The iron of a three-phase generator's stator carries the coils and closes the path of the magnets' field, which alternates at 50 Hz.
- Inside it turns a twelve-pole rotor, 94.5 mm across and 124 mm long. The gap should be 0.6 to 0.9 mm.
- Outside it sits in an aluminium bore, 145 H7, and must be 0.04 to 0.08 mm tight there.
- 36 coils, each spanning three slots, two to a slot. A slot holds 84 wires of 0.85 mm, a 0.18 mm paper liner, and a wedge that keeps them in. The wires are fed in from the bore.
- Three 6 mm pins enter from outside at mid-length, 4 mm deep, at 5°, 265° and 315°.
- Torque up to 143 N m.
- 1,500 a year.

A field that alternates at 50 Hz would heat solid iron, so the core is a stack of stamped 0.5 mm sheets of M400-50A. Six weld seams hold it. They lie in 1 mm deep grooves behind teeth, so the weld stays below the ground outside of 145.08 mm.

The bore is 96 mm, which leaves a gap of 0.75 mm. The 36 teeth are 4.2 mm wide with parallel flanks, so the field is equally dense along them, and the slots widen outward to a flat floor. The 84 wires are 48 mm² of copper and fill a little under half of the bare slot. Its mouth is 2.5 mm: wide enough for the wires, narrow enough for the tooth tips to hold the wedge.

Behind the slots 5.4 mm of yoke remains. The pin holes go in there, reamed 4 mm deep and each behind a tooth, so they stay clear of the coils.

CAD program (build123d, mm):

```python
"""Stator core."""

from math import cos, radians, tan
from build123d import *

BORE_D = 145  # H7, of the aluminium housing in which the core sits
SLOTS = 36
SLOT_PITCH = 360 / SLOTS
STACK_L, STACK_X = 124, 2
STATOR_D = BORE_D + 0.08  # shrunk in with retaining compound, and pinned
STATOR_BORE_D = 96
TOOTH_W, SLOT_MOUTH_W = 4.2, 2.5
MOUTH_R = 48.8
TOOTH_TIP_R = 49.2
SLOT_FLOOR_R = 67.1
SLOT_FLARE = SLOT_PITCH / 2  # of each flank, between parallel-sided teeth
SLOT_CORNER_R = 1.5  # between the flanks and the flat floor
WELD_GROOVES, WELD_GROOVE_R, WELD_GROOVE_DEPTH, WELD_GROOVE_ANGLE = 6, 2.5, 1, 35
PIN_ANGLES = (265, 315, 5)  # each into the back of a tooth
PIN_DRILL_D, PIN_HOLE_D = 5.8, 5.98  # reamed through housing and core together
PIN_DRILL_L, PIN_REACH = 4.5, 4  # in the core; the drill runs to a stop, over 1 from the slots


def profile(*corners, plane=Plane.XZ):
    """A closed outline through (u, v) or (u, v, corner radius)."""
    with BuildSketch(plane) as outline:
        Polygon(*[corner[:2] for corner in corners], align=None)
        for u, v, *radius in corners:
            if radius:
                fillet(outline.vertices().sort_by_distance((u, v, 0))[0], radius[0])
    return outline.sketch


def blind_hole(drill_d, drill_l, mouth_d, mouth_angle):
    """From z = 0 downward: countersunk, with its 118 degree drill point."""
    r, cone = drill_d / 2, (mouth_d - drill_d) / 2 / tan(radians(mouth_angle / 2))
    with BuildPart() as hole:
        revolve(profile((0, 0), (mouth_d / 2, 0), (r, -cone), (r, -drill_l), (0, -drill_l - r / tan(radians(59)))), Axis.Z)
    return hole.part


def pin_places(radius, x=STACK_X):
    """On the lines of the stator's pins, with z outward."""
    return [Rot(0, 0, angle) * Pos(radius, 0, x) * Rot(0, 90, 0) for angle in PIN_ANGLES]


def slot_half_width(radius, inset=0):
    """At that distance along the slot's middle line."""
    return radius * tan(radians(SLOT_FLARE)) - (TOOTH_W / 2 + inset) / cos(radians(SLOT_FLARE))


def slot_outline(*corners, inset=0):
    """A trapezium along x, from the corners on one side of its neck."""
    floor = SLOT_FLOOR_R - inset
    upper = [*corners, (floor, slot_half_width(floor, inset), SLOT_CORNER_R - inset)]
    return profile(*[(u, -v, *radius) for u, v, *radius in upper], *reversed(upper), plane=Plane.XY)


def stator_sheet(outside=STATOR_D):
    slot = slot_outline((STATOR_BORE_D / 2 - 1, SLOT_MOUTH_W / 2), (MOUTH_R, SLOT_MOUTH_W / 2), (TOOTH_TIP_R, slot_half_width(TOOTH_TIP_R)))
    with BuildSketch() as sheet:
        Circle(outside / 2)
        Circle(STATOR_BORE_D / 2, mode=Mode.SUBTRACT)
        with PolarLocations(0, SLOTS):
            add(slot, mode=Mode.SUBTRACT)
        with PolarLocations(STATOR_D / 2 + WELD_GROOVE_R - WELD_GROOVE_DEPTH, WELD_GROOVES, WELD_GROOVE_ANGLE):
            Circle(WELD_GROOVE_R, mode=Mode.SUBTRACT)  # the seams that hold the sheets lie in these, behind teeth
    return sheet.sketch


with BuildPart() as core:
    extrude(stator_sheet(), amount=STACK_L / 2, both=True)
    with Locations(*pin_places(STATOR_D / 2, 0)):
        add(blind_hole(PIN_DRILL_D, PIN_DRILL_L, PIN_HOLE_D, 90), mode=Mode.SUBTRACT)
        Hole(PIN_HOLE_D / 2, PIN_REACH)

result = core.part
```
